We leak-test each mower's sealed housing through a port in its floor, and this piece closes the port afterwards. The port is 26 x 9 mm with 3 mm corner radii, in a flat floor 3 mm thick that faces the ground. Two 3.5 mm thread-forming screws go up into the floor, 20 mm to each side of the port's middle on its long axis. Their holes lie outside the gasket, but are blind: they end 8.5 mm above the floor's underside, in closed bosses on its inner side, so no water gets in by them. A foam gasket lies between: 1.5 mm thick, 32.6 x 15.6 mm outside, and it must end up squeezed to 1 mm. Expect wet grass, mud and hose jets, but no load besides the gasket's. The cover may come off for service and must go back without care or skill. We need 20,000 a year.

The gasket decides this piece: it has to be squeezed evenly, however hard the screws are driven. So a 1 mm pad stands round each screw hole and meets the floor when the foam is at 1 mm.

A hollow plug of 25.6 x 8.6 mm enters the port with 0.2 mm of play on each side. It places cover and gasket by itself and reaches 2 mm into the 3 mm floor, so nothing stands up inside. Its middle is cored out, which leaves walls of about 2 mm.

The plate is 52 x 17 x 2 mm. Between the screws it could bow away from the foam, so a low frame underneath stiffens it. PP stands water and mud and is cheap. The shape needs only a plain two-plate mould, parted at the seat of the plug.

The model, in build123d:

```python
"""Service cover."""

import math
from build123d import *

GASKET_SET = 1
CLEAR = {2.2: 2.6, 2.9: 3.4, 3: 3.4, 3.5: 4.1, 4: 4.5, 4.2: 4.9, 6: 6.6}
SERVICE_PORT = (26, 9)
SERVICE_SCREW = 20
SERVICE_T = 2


def tan(degrees):
    return math.tan(math.radians(degrees))


def both(*points):
    """Each point, and its image on the left."""
    return [(side * p[0], *p[1:]) for p in points for side in (1, -1)]


def outline(points, radius=0.0, plane=Plane.XY):
    """A flat polygon on the plane, its corners rounded."""
    face = Face(Wire.make_polygon([Vector(*p) for p in points]))
    face = face.fillet_2d(radius, face.vertices()) if radius else face
    return plane * (face if face.normal_at().Z > 0 else -face)


def raised(face, z0, z1, draft=1.0):
    """The face laid at z0 and drawn to z1, narrowing by the draft."""
    solid = Solid.extrude_taper(face, face.normal_at() * abs(z1 - z0), draft) if draft else Solid.extrude(face, (0, 0, z1 - z0))
    return Pos(0, 0, z0) * (solid if (solid.center().Z > 0) == (z1 > z0) else solid.mirror(Plane.XY))


def cone(radius, z0, z1, at=(0, 0), draft=1.0):
    """A boss or core pin of that radius at z0, narrowing toward z1 by the draft."""
    plane, height = Plane((at[0], at[1], z0), x_dir=(1, 0, 0), z_dir=(0, 0, z1 - z0)), abs(z1 - z0)
    return Solid.make_cone(radius, radius - height * tan(draft), height, plane) if draft else Solid.make_cylinder(radius, height, plane)


def pin(diameter, z0, z1, at=(0, 0)):
    return cone(diameter / 2, z0, z1, at, 0)


def block(width, length, z0, z1, at=(0, 0), radius=0.0, draft=0.0):
    x, y = width / 2, length / 2
    return raised(outline([(at[0] + i * x, at[1] + k * y) for i, k in ((-1, -1), (1, -1), (1, 1), (-1, 1))], radius), z0, z1, draft)


width, length = SERVICE_PORT
with BuildPart() as cover:
    with BuildSketch():
        RectangleRounded(2 * SERVICE_SCREW + 12, 17, 6)
    extrude(amount=-SERVICE_T)
    add([block(width - 0.4, length - 0.4, 0, 3, radius=2.8), *(pin(6.8, 0, GASKET_SET, at) for at in both((SERVICE_SCREW, 0)))])
    add(block(width + 3, length + 3, 0.5 - SERVICE_T, -SERVICE_T - 1.2, radius=2.2) - block(width + 0.6, length + 0.6, 0, -SERVICE_T - 2, radius=1))
    add([block(width - 4, length - 4, 4, 0, radius=1, draft=1), *(pin(CLEAR[3.5], -3, 2, at) for at in both((SERVICE_SCREW, 0)))], mode=Mode.SUBTRACT)

result = cover.part
```
